This piece carries the moving electrode of a spot welding gun and slides 150 mm with it. Take the weld line where it meets the holder's rear face as datum. An insulated push rod enters from behind with a sleeve 32.07 mm in diameter and 22 mm long; its 56 mm collar pushes on the rear face, and a 6 mm cross pin, of ceramic so that it does not bridge the insulation, passes 9 mm in. The electrode sits in a 1:10 taper, 21.5 mm at its mouth, 95 mm ahead. A flexible copper shunt bolts on from below with two M8 screws, 24 mm apart across the gun: its pad, 30 mm long and 50 mm wide, lies 60 mm ahead and 98 mm down. The shunt hangs between frame plates 70 mm apart, whose top edges stay at least 36 mm below the pad. Water enters and returns by M10×1 fittings on one side, with a 6 mm tube feeding the electrode. Force: 4.5 kN, peaks of 9 kN. Quantity: 1,500 a year.

Current, water and force all meet here, so one solid block is simplest. I mill it from C360 brass, which cuts freely, takes fine water threads and does not rust. It conducts less than copper, but the path is short: a lug of 30 × 50 mm over 98 mm adds about 0.066 × 0.098 / 0.0015 = 4.3 µΩ.

The block is 50 mm thick, the shunt's width, and lies 10 mm inside each frame plate. The water fittings stand out further than that, but the plates end below the pad, so the fittings pass over them. The lug reaches down to the shunt. A smaller block stands on top.

The push rod's collar bears on the rear face, so the cross pin only holds the parts together. In front, the electrode's taper tightens with every weld. Behind it follow a 12 mm return chamber and a 6 mm tube seat, with ports 11 and 36 mm below the socket's floor. About 7 mm of brass separates the nearer hose port from the insulated sleeve's bore.

The model, in FreeCAD:

```python
"""Moving holder. Measured from the gun's flange, with X ahead along the gun and Z up: the brief's datum lies at X = 820, Y = 0, Z = 148."""

import math
import FreeCAD as App
import Part
from FreeCAD import Vector

X, Y, Z = Vector(1, 0, 0), Vector(0, 1, 0), Vector(0, 0, 1)

METRIC = {3: (0.5, 5.5, 2.5, 3.4, 6.5), 4: (0.7, 7, 3, 4.5, 8), 5: (0.8, 8.5, 4, 5.5, 10), 6: (1, 10, 5, 6.6, 11), 8: (1.25, 13, 6, 9, 14), 10: (1.5, 16, 8, 11, 18), 12: (1.75, 18, 10, 13.5, 20), 16: (2, 24, 14, 17.5, 26)}
THICK_WASHERS = {8: (8.4, 21, 4), 10: (10.5, 25, 4)}  # DIN 7349: they press the copper with 60 and 71 MPa
DISC_SPRINGS = {8: (8.4, 18, 2), 10: (10.5, 23, 2.5)}  # DIN 6796, pressed flat: they follow it as it settles

CONE = 0.1  # electrode tapers, ISO 1089
TIP_Z = 148
HOLDER_X = 820
HOLDER_END = 915
MOVING_SOCKET_D, MOVING_SOCKET_DEEP = 21.5, 25
ELECTRODE_BORE = 12
BAR_THICK = 10
HOLDER_LUG, SHUNT_PAD = Vector(880, 0, 50), 30  # the middle and the length of the face that the shunt is bolted to
SHUNT_BOLT, SHUNT_BOLT_LENGTH = 8, 35


def outline(points, y):
    """A face across Y through (x, z, radius) points with square, rounded corners."""
    spots = [Vector(px, y, pz) for px, pz, r in points]
    turns = []
    for k, spot in enumerate(spots):
        r = points[k][2]
        back = (spots[k - 1] - spot).normalize()
        on = (spots[(k + 1) % len(spots)] - spot).normalize()
        turns.append((spot + back * r, spot + (back + on) * (r * (1 - math.sqrt(0.5))), spot + on * r))
    edges = []
    for k, turn in enumerate(turns):
        edges.append(Part.Arc(*turn).toShape())
        edges.append(Part.LineSegment(turn[2], turns[(k + 1) % len(turns)][0]).toShape())
    return Part.Face(Part.Wire(edges))


def spin(points, at, way):
    """Revolves (radius, height) points about way."""
    corners = [Vector(r, 0, h) for r, h in points]
    face = Part.Face(Part.makePolygon(corners + corners[:1]))
    solid = face.revolve(Vector(0, 0, 0), Z, 360)
    solid.Placement = App.Placement(at, App.Rotation(Z, way))
    return solid


def bore(at, way, d, depth, lead=0.8):
    """A bore from its mouth down, with a lead-in chamfer."""
    return spin([(0, -depth), (d / 2, -depth), (d / 2, -lead), (d / 2 + lead, 0), (0, 0)], at, way)


def taper(at, way, d, depth):
    """An electrode's 1:10 socket from its mouth down."""
    return spin([(0, -depth), ((d - CONE * depth) / 2, -depth), (d / 2, 0), (0, 0)], at, way)


def holes(points, way, d, depth, kind="drill", pitch=0):
    """Holes from their mouths down: "drill", "flat" (counterbore) or "tap"."""
    profile = [(0, 0), (d / 2, 0), (d / 2, -depth)]
    if kind == "tap":
        # The drill under a tap
        pitch = pitch or METRIC[d][0]
        d = round(d - pitch + 0.01, 1)
        profile.append((d / 2, -depth))
        depth += 2 * pitch
        profile.append((d / 2, -depth))
    point = 0 if kind == "flat" else d / 2 * math.tan(math.radians(20))
    profile.append((0, -depth - point))
    return [spin(profile, p, way) for p in points]


CROSS_PIN, CROSS_PIN_IN = 6, 9  # through holder, insulator and rod
LUG_BACK, LUG_FRONT = HOLDER_LUG.x - SHUNT_PAD / 2, HOLDER_LUG.x + SHUNT_PAD / 2
MOVING_HOLDER = [
    (HOLDER_X, TIP_Z - 28, 3),
    (LUG_BACK, TIP_Z - 28, 11), (LUG_BACK, HOLDER_LUG.z, 1),
    (LUG_FRONT, HOLDER_LUG.z, 1), (LUG_FRONT, TIP_Z - 28, 11),
    (HOLDER_END, TIP_Z - 28, 3), (HOLDER_END, TIP_Z + 28, 3),
    (896, TIP_Z + 28, 11), (896, TIP_Z + 48, 4),
    (836, TIP_Z + 48, 4), (836, TIP_Z + 28, 11),
    (HOLDER_X, TIP_Z + 28, 3),
]
HOLDER_HALF = 25
MOVING_SOCKET = Vector(HOLDER_END, 0, TIP_Z)
RETURN_PORT, FEED_PORT, TUBE_SEAT = 11, 36, 31  # below a socket's floor


def water_head(at, way, d, deep, half):
    """An electrode's socket: water comes in by the port further from the electrode, goes through the inner tube and returns round it."""
    floor = at - way * deep
    ports = [floor - way * depth + Y * half for depth in (RETURN_PORT, FEED_PORT)]
    return [
        taper(at, way, d, deep),
        *holes([floor], way, ELECTRODE_BORE, 20, "flat"),  # return chamber
        *holes([floor - way * 20], way, 6, TUBE_SEAT - 20, "flat"),  # tube seat
        *holes([floor - way * TUBE_SEAT], way, 5, FEED_PORT - TUBE_SEAT),  # feed way
        *holes(ports, Y, 6, half + 3),  # waterways
        *holes(ports, Y, 10, 9, "tap", 1),  # hose ports
    ]


MOVING_HEAD = water_head(MOVING_SOCKET, X, MOVING_SOCKET_D, MOVING_SOCKET_DEEP, HOLDER_HALF)

# Each head lies on a disc spring and a thick washer.
grip = THICK_WASHERS[SHUNT_BOLT][2] + DISC_SPRINGS[SHUNT_BOLT][2] + BAR_THICK
thread = SHUNT_BOLT_LENGTH - grip + math.ceil(2 * METRIC[SHUNT_BOLT][0])

MOVING_HOLDER_CUTS = [
    *MOVING_HEAD,
    *holes([HOLDER_LUG + Y * y for y in (-12, 12)], -Z, SHUNT_BOLT, thread, "tap"),  # shunt bolts
    bore(Vector(HOLDER_X, 0, TIP_Z), -X, 32, 22, 0.5),  # insulator seat
    *holes([Vector(HOLDER_X + CROSS_PIN_IN, HOLDER_HALF, TIP_Z)], Y, CROSS_PIN, 2 * HOLDER_HALF + 1),  # cross pin
]

result = outline(MOVING_HOLDER, HOLDER_HALF).extrude(Vector(0, -2 * HOLDER_HALF, 0))
for cut in MOVING_HOLDER_CUTS:
    result = result.cut(cut)

Part.show(result)
```
